- 200,000 a year, to close the neutral pole of a rail breaker that is never reopened.
- Datum: x=0 rail seat (front negative), y=0 bottom, z=0 mid-pole; pairs are x/y in mm.
- The shell's open side is at z=7.7; the outer face, at z=9.2, stands against the next device.
- Pivot pins, 2 mm, end at z=8: −56.5/55 and −45/41.
- Link and catch, outer faces z=5, must not work loose toward the cover. The trip lever's face is z=3.3.
- Circuit board, face z=−3.3, has free spots at −3.2/50, −3.3/77.2 and −20.9/50.5.
- Arc stack: x −22.4 to −10.4, y 35.4–45.8, side z=4.8.
- The terminal's shelf, underside y=78.75, has a free edge here and takes 2.5 Nm from the screw.
- Rivets, 2.5 mm: −55/71.1, −57/32.1, 1.1/79.9, and −25.8/49.6 between live parts, where the far shell's sleeve ends at z=−8.85.

Besides closing the room, this cover holds down what was laid into it. All its inner features are posts and ribs along z, so a plain two-plate mould makes it, in flame-retardant PA6-GF30.

- The plate is 1.5 mm thick, 1.25 mm in the shallow outer recess.
- Bosses carry the free ends of both pivot pins. Ribs end at z=5.2, 0.2 mm above link and catch, so neither can work loose.
- Three posts about 2 mm thick reach down 10.9 mm and stop 0.1 mm above the board.
- Ribs stand about 0.1 mm under the terminal shelf's free edge and support it when the screw is tightened.
- Rivet heads need seats 1.1 mm deep. That would leave 0.4 mm of plate, so pads behind the outer three bring it to 0.9 mm.
- The rivet between live parts runs in a sleeve 16.4 mm long, which ends 0.1 mm from the far shell's sleeve.

The part in CadQuery (millimetres):

```python
"""Side cover."""

import math
import cadquery as cq

WIDTH, HEIGHT, PITCH = 36, 92, 17.6
HALF = 7.7  # half the depth of a pole's room
OUTSIDE = (WIDTH - PITCH) / 2
WALL, DRAFT, PLAY, SEAM = 1.4, 0.55, 0.15, 0.1
BACK, SHOULDER, NOSE_LOW, NOSE_HIGH = 5.5, -44.3, 29, 74  # nose: DIN 43880
RAIL_LOW, RAIL_HIGH, RAIL_LIP = 33.6, 69, 1.1  # recess for a 35 mm top-hat rail, IEC 60715
STEP, RECESS = -10.4, 0.25  # edge and depth of the cooling recess in each side
RIM = 0.95  # round the side cover
TOE_BACK = -5.4
TOE_HIGH = 12.7
HEEL = 5
FLOOR = NOSE_LOW + WALL
NOSE = [(-60.5, NOSE_HIGH, 0.9), (-66.7, 58, 46), (-60.9, 36, 20), (-60.7, NOSE_LOW, 0.9)]
OUTLINE = [(SHOULDER, NOSE_HIGH), *NOSE, (STEP, NOSE_LOW), (STEP, TOE_HIGH), (TOE_BACK, TOE_HIGH), (TOE_BACK, HEEL),
           (BACK, HEEL, 1), (BACK, 30.8), (4, 32.5), (3.3, 32.5), (3.3, 31.5), (1.6, 31.5), (1.6, RAIL_LOW), (0, RAIL_LOW),
           (0, RAIL_HIGH), (RAIL_LIP, RAIL_HIGH), (2.3, 66, 0.4), (3.3, 66.2, 0.4), (BACK, 75), (BACK, HEIGHT, 1),
           (-42.9, HEIGHT, 0.4), (SHOULDER, 83, 80)]
PANEL = [(-32.5, HEIGHT + 1), (-32.5, 69.1, 2), (-37.9, 69.1, 2), (-37.9, 23.1, 2), (-32.5, 23.1, 2), (-32.5, -1), (STEP, -1), (STEP, HEIGHT + 1)]
RIVETS = [(-55, 71.1), (-57, 32.1), (-25.8, 49.6), (1.1, 79.9)]
RIVET_D = 2.5
SINK_D = 4
SINK = 1.1
BOSS = 2.4
SLEEVED, SLEEVE_END = RIVETS[2], (PITCH - SEAM) / 2  # two sleeves cover this rivet and meet inside the partition, 6.3 mm from live copper
DIMPLES = [(-41.6, 79.1), (-7.7, 16.5)]
DIMPLE = 2
TERMINAL_Y = 6.8
STRIP_T = 1.2
STRIP_W = 7
PLATE_X = -25.9
CAGE_T = 2.5
CAGE_W = 8
CAGE_H = 8.6
CAGE_GUIDE = CAGE_W / 2 + CAGE_T + PLAY
CAGE_STOP = STEP + SEAM
ROOF = TERMINAL_Y + CAGE_H / 2 + PLAY
SHELF, SHELF_T, GUIDE_Y = HEIGHT - ROOF, 2, 84.7  # wall under the line terminals, and guides of their cages
HUB, PIVOT = (-56.5, 55), (-45, 41)
PIN_D = 2
PIN_L = 16
LINK_D = 1.5
LEVER_Z = (1, 3.3)
LINK_Z = 4.25
LINK_TOP = LINK_Z + LINK_D / 2
ARM_TOP = 45.5
SPRING_X = -41.2
LEVER_SEAT, TRIP_SPRING, RELEASE_SPRING = 31.6, (-39.8, 2.15), (-36, -4.8)
CHEEK_T = 1
CHUTES = {"Neutral": {"length": 12, "half": 3.8, "place": (-22.4, 44.2)}}
PAD_T = 3
SENSOR_X = PLATE_X + STRIP_T + PAD_T / 2
BRACKET_X = SENSOR_X + PAD_T / 2
BOARD_Y = (48.5, 78.5)
BOARD_Z = -4.5
BOARD_T = 1.2
BOARD_POSTS = [(-3.2, 50), (-3.3, 77.2), (-20.9, 50.5)]
TEST_NOTCH = (-56.6, -52.3, 1.6)
LEAF_X = -48.3
LEAF_Y = (51, 72)
LEAF_T = 0.15
LEAF_W = 4
TEST_GAP = 2.5
TEST_X = LEAF_X + LEAF_T + TEST_GAP
RESET_W = 9.6
RESET_POP = 1.4
RESET_STOP = -52.3
RESET_LUG = -54
RESET_SEAT = -51.1
RESET_SPRING_Y = 36.8
LEG_TOP = 35.9
LATCH_SPRING_X = -2.9
FITTED = {"Contact spring": 10.5}
CONTACT_SEAT = ARM_TOP + FITTED["Contact spring"]


def polar(centre, radius, angle):
    turn = math.radians(angle)
    return centre[0] + radius * math.cos(turn), centre[1] + radius * math.sin(turn)


def profile(corners, z):
    """Straight lines through the corners; a third number rounds its corner."""
    points = [cq.Vector(c[0], c[1]) for c in corners]
    radii = [c[2] if len(c) > 2 else 0 for c in corners]
    sketch = cq.Workplane("XY", origin=(0, 0, z))
    for i, (here, radius) in enumerate(zip(points, radii)):
        back = (points[i - 1] - here).normalized()
        on = (points[(i + 1) % len(points)] - here).normalized()
        half = back.getAngle(on) / 2
        reach = radius / math.tan(half) if radius else 0
        start, end = here + back * reach, here + on * reach
        sketch = sketch.lineTo(start.x, start.y) if i else sketch.moveTo(start.x, start.y)
        if radius:
            crown = here + (back + on).normalized() * (radius / math.sin(half) - radius)
            sketch = sketch.threePointArc((crown.x, crown.y), (end.x, end.y))
    return sketch.close()


def discs(points, radius, low, high):
    return cq.Workplane("XY", origin=(0, 0, low)).pushPoints(points).circle(radius).extrude(high - low)


def cone(at, radius, low, high, true_at=0):
    """A round post that widens upward by its draft, and has its radius at true_at."""
    slope = math.tan(math.radians(DRAFT))
    return cq.Workplane(obj=cq.Solid.makeCone(radius + (low - true_at) * slope, radius + (high - true_at) * slope,
                                              high - low, cq.Vector(at[0], at[1], low)))


def post(x0, y0, x1, y1, end):
    """A rib that hangs from a pole's lid."""
    top = HALF + 0.2
    spread = 2 * (top - end) * math.tan(math.radians(DRAFT))
    return (cq.Workplane("YX", origin=((x0 + x1) / 2, (y0 + y1) / 2, top))
            .rect(y1 - y0 + spread, x1 - x0 + spread)
            .extrude(top - end, taper=DRAFT))


def lid_ribs():
    """What a lid carries to hold the pole under it."""
    under, over_link = SHELF - SHELF_T, LINK_TOP + 0.2
    # Guide of the terminal, and ribs that take the screw's torque off the shelf's free edge
    ribs = [post(-39, GUIDE_Y, CAGE_STOP - 0.3, GUIDE_Y + 0.9, CAGE_GUIDE)]
    ribs += [post(x0, under - 1.2, x1, under - 0.03, 6) for x0, x1 in ((-40, -27.2), (-22, -11))]
    ribs += [post(PLATE_X, under, PLATE_X + STRIP_T, SHELF - 0.2, STRIP_W / 2 + PLAY),
             post(BRACKET_X - 1.2, FLOOR, BRACKET_X + 0.5, FLOOR + 1.2, 5),
             post(BRACKET_X + 0.1, NOSE_LOW + 0.6, BRACKET_X + 1.5, FLOOR + 1.3, STRIP_W / 2 + PLAY),
             post(SPRING_X - 0.8, CONTACT_SEAT - 3, SPRING_X + 0.8, CONTACT_SEAT - 0.5, 2.6),
             cone(HUB, 2, over_link, HALF + 0.2, HALF),
             cone(PIVOT, 2.2, LEVER_Z[1] + PLAY, HALF + 0.2, HALF)]
    # Ribs over the whole sweep of the catch's hub and of the link
    sweep = (cq.Workplane("XY", origin=(0, 0, over_link))
             .moveTo(*polar(PIVOT, 10, 152))
             .threePointArc(polar(PIVOT, 10, 171), polar(PIVOT, 10, 190))
             .lineTo(*polar(PIVOT, 8.8, 190))
             .threePointArc(polar(PIVOT, 8.8, 171), polar(PIVOT, 8.8, 152))
             .close()
             .extrude(HALF + 0.2 - over_link))
    ribs += [sweep, post(-57.4, 48.3, -50.2, 49.5, over_link),
             post(LATCH_SPRING_X - 0.7, 18, LATCH_SPRING_X + 0.7, 21, 1.9),
             seam_lip(FLOOR + 0.2, 47)]
    return ribs


def seam_lip(low, high):
    """Stands behind the seam that faces the rail."""
    return post(-WALL - 1, low, -WALL - 0.05, high, 5.7)


def cover_plate():
    """The side cover lies inside a rim round the nose, which gives way to two rivets."""
    thickness = OUTSIDE - HALF
    nose = (profile([(SHOULDER + 5, NOSE_HIGH), *NOSE, (SHOULDER + 5, NOSE_LOW)], HALF)
            .offset2D(-RIM - SEAM, "intersection")
            .extrude(thickness))
    notches = (cq.Workplane("XY", origin=(0, 0, HALF))
               .pushPoints([(x, y + side * 2) for (x, y), side in zip(RIVETS, (1, -1))])  # through the rim
               .rect(2 * BOSS, 5)
               .extrude(thickness))
    body = profile([(SHOULDER, 0), (9, 0), (9, 99), (SHOULDER, 99)], HALF).extrude(thickness)
    return nose.union(notches).union(body)


def button_posts():
    """What the side cover carries to keep the buttons in, and their springs and contacts seated."""
    x, y, edge = RESET_LUG - RESET_POP, RESET_SPRING_Y, LEAF_W / 2 + 0.1
    return [post(x - 1.3, LEG_TOP + PLAY, x, 37.9, 3.4), post(x - 1.3, 34.8, RESET_STOP - 0.2, LEG_TOP + 0.4, RESET_W / 2 + 0.1),
            post(RESET_STOP - 0.5, y - 1.25, RESET_STOP + 0.5, LEG_TOP + 0.4, RESET_W / 2 + 0.1), post(RESET_STOP, y - 1.25, RESET_SEAT - 0.1, y + 1.25, 1.45),
            post(TEST_NOTCH[1] - 2, 67.1, TEST_NOTCH[1], 68.45, TEST_NOTCH[2] + PLAY),
            post(LEAF_X - 0.3, LEAF_Y[0] - 2, LEAF_X + 1.2, LEAF_Y[0] + 0.6, edge), post(TEST_X - 0.4, 63, TEST_X + 0.8, 64.5, edge)]


def make_side_cover():
    # Thickenings under the cover's counterbores and dimples
    cover = (cover_plate()
             .union(discs([at for at in RIVETS if at != SLEEVED], BOSS, HALF - 0.5, HALF + 0.1))
             .union(discs(DIMPLES, SINK_D / 2 + 0.9, OUTSIDE - DIMPLE - 0.9, HALF + 0.1))
             .intersect(profile(OUTLINE, 0).extrude(OUTSIDE)))

    ribs = [*lid_ribs(), *button_posts(), cone(SLEEVED, BOSS, -SLEEVE_END, HALF)]
    ribs += [post(x - 1, LEVER_SEAT + 0.1, x + 1, 32.9, z + 1.45) for x, z in (TRIP_SPRING, RELEASE_SPRING)]
    # Ribs that hold the arc chute down and shut the wires off from the arc
    chute = CHUTES["Neutral"]
    front, rear = chute["place"][0] - PLAY, chute["place"][0] + chute["length"] + PLAY
    ribs += [post(x, FLOOR + 0.2, x + 1, BOARD_Y[0] - 1.4, chute["half"] + CHEEK_T + 0.1) for x in (front + 1.1, rear - 1.3)]
    ribs += [cone(at, 1, BOARD_Z + BOARD_T + 0.1, HALF + 0.2) for at in BOARD_POSTS]
    for rib in ribs:
        cover = cover.union(rib)

    return (cover
            .cut(discs([HUB, PIVOT], PIN_D / 2 + 0.03, -PIN_L / 2 - 0.1, PIN_L / 2 + 0.1))
            .cut(profile(PANEL, OUTSIDE - RECESS).extrude(RECESS))
            .cut(discs(DIMPLES, SINK_D / 2, OUTSIDE - DIMPLE, OUTSIDE))
            .copyWorkplane(cq.Workplane("XY", origin=(0, 0, OUTSIDE)))
            .pushPoints(RIVETS)
            .cboreHole(RIVET_D + 0.2, SINK_D, SINK, 3)
            .cut(cone(SLEEVED, RIVET_D / 2 + 0.05, -OUTSIDE, OUTSIDE, -OUTSIDE)))


result = make_side_cover()
```
